- Carries an encoder's glass disc on the end of a motor shaft, up to 3,000 r/min.
- Heights are above the motor's rear face.
- Shaft: 7.99 mm across, ending at 8.5, with an M3 thread in its end.
- It must lock at any angle, because the disc is set to the magnets during assembly, and come off for service.
- Disc: 33.2 mm, 11.2 bore, 0.5 thick, underside at 12. Its tracks are centred optically before it is fixed, so it needs a little play.
- Fixed parts nearby: a 16 mm pilot, 1.5 high, under the hub; a lamp tower that comes within 9.1 of the axis, up to 7 high; a circuit board at 14.6.
- 10,000 a year, in a closed dry space.

The disc has to run true to the shaft, so bore and disc seat are turned in one holding. Free-cutting brass suits that and needs no coating.

An 8 mm bore, 6.2 deep, slides on the shaft until a 2 mm floor stops on its end. An M3 screw through the floor clamps it there by friction, so every angle is possible, and no side screw pushes the disc off centre. The screw sits in a 7.6 mm recess. Its head ends at about 13.4, 1.2 under the board.

The disc lies on a 17 mm flange round an 11 mm spigot. The 0.2 of play lets the tracks be centred before the glue is cured.

The body is 13 across and passes the lamp tower with 2.6 to spare. It begins at 2.3, which is 0.8 above the fixed pilot.

The part in build123d (millimetres):

```python
"""Disc hub."""

from build123d import *

CLEARANCE = {3: 3.4, 4: 4.5}  # ISO 273 medium
DISC_Z = 12
DISC_HUB_Z, DISC_HUB_D, DISC_HUB_BORE = 2.3, 13, 8
DISC_HUB_STOP, DISC_HUB_FLOOR, DISC_HUB_RECESS_D = 8.5, 2, 7.6  # a screw clamps its floor on the shaft's end, at any angle
DISC_SEAT_D, DISC_SPIGOT_D, DISC_SPIGOT_H = 17, 11, 1.2
UP = (Align.CENTER, Align.CENTER, Align.MIN)


def outline(points, plane=Plane.XY):
    """A closed outline; a third number rounds that corner."""
    with BuildSketch(plane) as sketch:
        with BuildLine():
            Polyline(*[p[:2] for p in points], close=True)
        make_face()
        for x, y, r in (p for p in points if len(p) == 3):
            fillet(sketch.vertices().sort_by_distance((x, y, 0))[0], r)
    return sketch.sketch


def section(points):
    return outline(points, Plane.XZ)


DISC_HUB_TOP = DISC_Z + DISC_SPIGOT_H
DISC_HUB_SEAT_CUT = [(DISC_SPIGOT_D / 2 - 0.3, DISC_HUB_TOP), (DISC_SPIGOT_D / 2, DISC_HUB_TOP - 0.3), (DISC_SPIGOT_D / 2, DISC_Z), (DISC_SEAT_D / 2, DISC_Z)]
DISC_HUB_BODY_CUT = [(DISC_HUB_D / 2 - 0.3, DISC_HUB_Z), (DISC_HUB_D / 2, DISC_HUB_Z + 0.3), (DISC_HUB_D / 2, DISC_Z - 1), (DISC_SEAT_D / 2, DISC_Z - 1)]
DISC_HUB_BORE_CUT = [(DISC_HUB_BORE / 2 + 0.3, DISC_HUB_Z), (DISC_HUB_BORE / 2, DISC_HUB_Z + 0.3), (DISC_HUB_BORE / 2, DISC_HUB_STOP), (CLEARANCE[3] / 2, DISC_HUB_STOP)]

with BuildPart() as hub:
    revolve(section([(CLEARANCE[3] / 2, DISC_HUB_TOP), *DISC_HUB_SEAT_CUT, *DISC_HUB_BODY_CUT[::-1], *DISC_HUB_BORE_CUT]))
    with Locations((0, 0, DISC_HUB_STOP + DISC_HUB_FLOOR)):
        Cylinder(DISC_HUB_RECESS_D / 2, DISC_HUB_TOP, align=UP, mode=Mode.SUBTRACT)

result = hub.part
```
